Water reaches the impeller of a lifebuoy's jet pump through this part, which must stay concentric with it. Counting z forward from the pod's tail, the 84 mm impeller's blades turn at z 74 to 84 at 6,500 rpm, and its 34 mm hub ends at z 97. From z 98 to a shoulder at z 121 stands the fixed nose of the motor, 33.8 mm across, with a flat 15.7 mm from the axis; two 4 mm holes in it at z 103 flush the shaft's seal and must stay open. A nozzle is screwed on at z 66 by four 3.5 mm thread-forming screws on a 118 mm circle, one of them straight out from the flat; its collar is 92.1 mm inside and 3 mm deep, and outside the screws a skirt, at least 127.3 mm inside but for one boss, reaches forward to z 73. That boss is 5 mm wide, stands 80 degrees clockwise from the flat as seen from ahead, and reaches in to 58.3 mm from the axis. The pod's shell slides over from astern, is screwed to the nozzle, and leaves at least 135 mm inside from z 74 forward. A 400 N side blow near the pod's tail must not close the gap round the blades. Salt water, 1,200 a year.

The impeller's position comes from the motor, so the duct is centred on the motor too. A five-strut spider ends in a hub that slides over the nose with 0.1 mm of play a side at its after end and 0.24 mm at its front, where the bore widens for draft; its flat sets the angle, so that later screws find their bosses. The hub ends at z 120, 1 mm short of the shoulder, so the duct is not pinched lengthwise.

The bore is 86 mm, a 1 mm gap at the blade tips. A bell mouth of 12 mm radius leads water in without a sharp edge. The spider also carries a side blow into the motor; by estimate this uses 0.7 mm of the gap, which is to be tested.

It is moulded in glass-filled polypropylene with 3 mm walls. The bore is narrowest at z 88 and opens both ways, so the two mould halves part there. The struts are 4 mm thick at that line and thin forward for draft. Four bosses take the nozzle's screws in 11 mm deep pilots.

The part in CadQuery (millimetres):

```python
"""Duct."""

import math
import cadquery as cq

POD_L = 272
POD_RIM_D = 160
POD_TAIL_D = 134
POD_WALL = 3
POD_TAPER = math.degrees(math.atan((POD_RIM_D - POD_TAIL_D) / 2 / POD_L))
RIB_Z = 74
TAIL_PCD = 118
DUCT_PLAY = 0.3
SPIDER_Z0 = 106
SPIDER_Z1 = 120
SPIDER_FLAT = 15.8
STRUTS, STRUT_T, STRUT_Z, STRUT_DRAFT = 5, 4, 95, 1.5  # thickness at the bell's throat; where the trailing edge meets the bore
HUB_D = 34
DUCT_BORE, DUCT_WALL, DUCT_Z0, DUCT_Z1, BELL_R = 86, 3, 66, 100, 12
KNEE_Z = DUCT_Z1 - BELL_R
BOSS_D = 8.5
TAIL_CLEAR = 3.9
TAIL_PILOT = (2.9, 11)
DRAFT = 0.6


def pod_r(z):
    """Outside radius of the pod shell."""
    return (POD_TAIL_D + (POD_RIM_D - POD_TAIL_D) * z / POD_L) / 2


def lean(height, angle=DRAFT):
    return height * math.tan(math.radians(angle))


def ring_of(pcd, count, start=0):
    angles = [math.radians(start + 360 * k / count) for k in range(count)]
    return [(pcd / 2 * math.cos(a), pcd / 2 * math.sin(a)) for a in angles]


def profile(*points):
    """A closed half section (radius, z) to revolve."""
    return cq.Workplane("XZ").polyline(points).close()


DUCT_HOLES = ring_of(TAIL_PCD, 4)


def boss_core(length):
    """The pilot of a thread-forming screw, and the pin that cores the rest of its boss from the other end."""
    (d, depth), wide = TAIL_PILOT, TAIL_CLEAR / 2
    return profile(
        (0, 0), (d / 2 + 0.5, 0), (d / 2, 0.5), (d / 2, depth), (wide, depth), (wide + lean(length - depth), length), (0, length)
    ).revolve(360, (0, 0, 0), (0, 1, 0))


def duct_bell(wall):
    """The water way round the impeller, narrowest where its bell mouth begins; with a wall, the duct's outside."""
    throat = DUCT_BORE / 2 + wall
    aft = throat + lean(KNEE_Z - DUCT_Z0) * (-1 if wall else 1)
    mouth = (throat + BELL_R - wall, DUCT_Z1 - wall)
    half = (BELL_R - wall) / 2
    bulge = half * math.tan(math.radians((45 - DRAFT) / 2))  # the arc leaves the throat at the draft angle
    return (
        cq.Workplane("XZ")
        .moveTo(*mouth)
        .lineTo(0, mouth[1])
        .lineTo(0, DUCT_Z0)
        .lineTo(aft, DUCT_Z0)
        .lineTo(throat, KNEE_Z)
        .threePointArc((throat + half - bulge, KNEE_Z + half + bulge), mouth)
        .close()
        .revolve(360, (0, 0, 0), (0, 1, 0))
    )


def struts(*outline):
    """The spider's radial blades, thinning forward, within a turned outline."""
    return (
        cq.Workplane("XY", origin=(0, 0, KNEE_Z))
        .polarArray(DUCT_BORE / 2, 0, 360, STRUTS)
        .rect(DUCT_BORE - HUB_D / 2, STRUT_T)
        .extrude(SPIDER_Z1 - KNEE_Z, taper=STRUT_DRAFT)
        .intersect(profile(*outline).revolve(360, (0, 0, 0), (0, 1, 0)))
    )


SPIDER_R = HUB_D / 2 + DUCT_WALL
TRAILING_EDGE = [(HUB_D / 2 + 1, SPIDER_Z0), (SPIDER_R + 1, SPIDER_Z0), (DUCT_BORE / 2 - 0.5, STRUT_Z), (DUCT_BORE / 2, KNEE_Z)]


def spider_bore():
    """Its flat clocks the pump, so that the shell's tail screws find their bosses."""
    r, length = HUB_D / 2, SPIDER_Z1 - SPIDER_Z0
    bore = profile(
        (0, SPIDER_Z0), (r, SPIDER_Z0), (r + lean(length - 0.5), SPIDER_Z1 - 0.5), (r + lean(length) + 0.5, SPIDER_Z1), (0, SPIDER_Z1)
    ).revolve(360, (0, 0, 0), (0, 1, 0))
    flat = profile(
        (-HUB_D, SPIDER_Z0), (SPIDER_FLAT, SPIDER_Z0), (SPIDER_FLAT + lean(length), SPIDER_Z1), (-HUB_D, SPIDER_Z1)
    ).extrude(HUB_D, both=True)
    return bore.intersect(flat)


length, lip = DUCT_Z1 - DUCT_Z0, DUCT_BORE / 2 + BELL_R
outside, water, core, bore = duct_bell(DUCT_WALL), duct_bell(0), boss_core(length), spider_bore()
spider = struts(*TRAILING_EDGE, (DUCT_BORE / 2 + 1.5, KNEE_Z), (lip - 7.5, DUCT_Z1 - 4.5), (lip - 1, DUCT_Z1 - 1.5), (lip - 1.5, DUCT_Z1 + 3),
                (SPIDER_R + 1, SPIDER_Z1), (HUB_D / 2 + 1, SPIDER_Z1))
rim = pod_r(RIB_Z) - POD_WALL - DUCT_PLAY  # passes inside the shell's ribs
flange = cq.Solid.makeCone(rim - lean(DUCT_WALL, POD_TAPER), rim, DUCT_WALL, cq.Vector(0, 0, DUCT_Z1 - DUCT_WALL))
hub = cq.Solid.makeCone(SPIDER_R + lean(SPIDER_Z1 - SPIDER_Z0), SPIDER_R, SPIDER_Z1 - SPIDER_Z0, cq.Vector(0, 0, SPIDER_Z0))
duct = outside.union(flange).cut(water).union(spider).union(hub).cut(bore)
for x, y in DUCT_HOLES:
    boss = cq.Solid.makeCone(BOSS_D / 2, BOSS_D / 2 + lean(length), length - 1, cq.Vector(x, y, DUCT_Z0))
    duct = duct.union(boss).cut(core.translate((x, y, DUCT_Z0)))

result = duct
```
